The fine focus of a bench microscope is a gear train inside the right knob. Its last and most heavily loaded gear rolls round inside a fixed ring gear and carries the knob's hub with it. Distances run outwards from the hub's inner face.

- The ring gear has 79 teeth of module 0.4, from -3.9 to -0.2 mm, with a floor at -3.9 mm.
- The planet turns in a 5 mm hole in the hub, 12.6 mm from the centre. The hub is 4 mm thick.
- Outside the hub the planet is driven by a brass wheel, 2.6 mm wide with a 4.5 mm bore, which is fixed to it.
- A 3 mm steel pin, also fixed in it, runs outwards and carries another gear, which starts at 7 mm.
- The ring gear slips at 0.29 N m, which limits the load.
- It turns slowly, in grease, for many years.

One goes into each of 2,000 microscopes a year.

The ring gear's pitch radius is 79 x 0.4 / 2 = 15.8 mm. With the planet's axis at 12.6 mm, 3.2 mm remain, which makes 16 teeth.

At slip each tooth carries 290 / 15.8 = 18 N, or about 18 / (3.5 x 0.4 x 0.3) = 43 MPa. That is too close to the strength of a plastic for years of use, so the planet is stainless 303, turned and hobbed.

Its diameters fall in steps, so all goes together through the hub: teeth 7.2 mm across inside, a 4.96 mm journal in the 5 mm hole, and a 4.54 mm seat onto which the wheel is pressed from outside. The journal is thinner than the tooth roots, at 5.4 mm, so the hob runs out freely over it.

The journal is 4.35 mm long for a 4 mm hub, which leaves 0.35 mm of end play between teeth and wheel. The part ends with the wheel, 0.2 mm short of the next gear. The 2.98 mm bore grips the 3 mm pin.

CAD program (CadQuery, mm):

```python
"""Planet gear. Z points outwards; z = 0 is the inner end of the teeth, at -3.7 mm from the hub's inner face."""

from math import acos, cos, pi, radians, sin, tan
import cadquery as cq

FINE_MODULE = 0.4
FINE_SMALL = 16


def gear(module, teeth):
    """Involute teeth at 20 degrees with 0.04 of backlash; the first lies on +X."""
    pitch = module * teeth / 2
    base, root, tip = pitch * cos(radians(20)), pitch - 1.25 * module, pitch + module

    def point(r, k, side):
        roll = acos(min(base / r, 1))
        angle = 2 * pi * k / teeth + side * ((pi * module / 4 - 0.02) / pitch + tan(radians(20)) - radians(20) - tan(roll) + roll)
        return r * cos(angle), r * sin(angle)

    radii = sorted({root, max(base, root), pitch, tip})
    return [point(r, k, side) for k in range(teeth) for side in (-1, 1) for r in radii[::-side]]


PLANET_W = 3.55
WHEEL_W = 2.6

teeth = cq.Workplane("XY").polyline(gear(FINE_MODULE, FINE_SMALL)).close().extrude(PLANET_W)
shoulder = cq.Workplane("XY").circle(4.96 / 2).extrude(7.9)
seat = cq.Workplane("XY").circle(4.54 / 2).extrude(7.9 + WHEEL_W).faces(">Z").edges().chamfer(0.2)
bore = cq.Workplane("XY").circle(2.98 / 2).extrude(7.9 + WHEEL_W)

pinion = teeth.union(shoulder).union(seat).cut(bore)

result = pinion
```
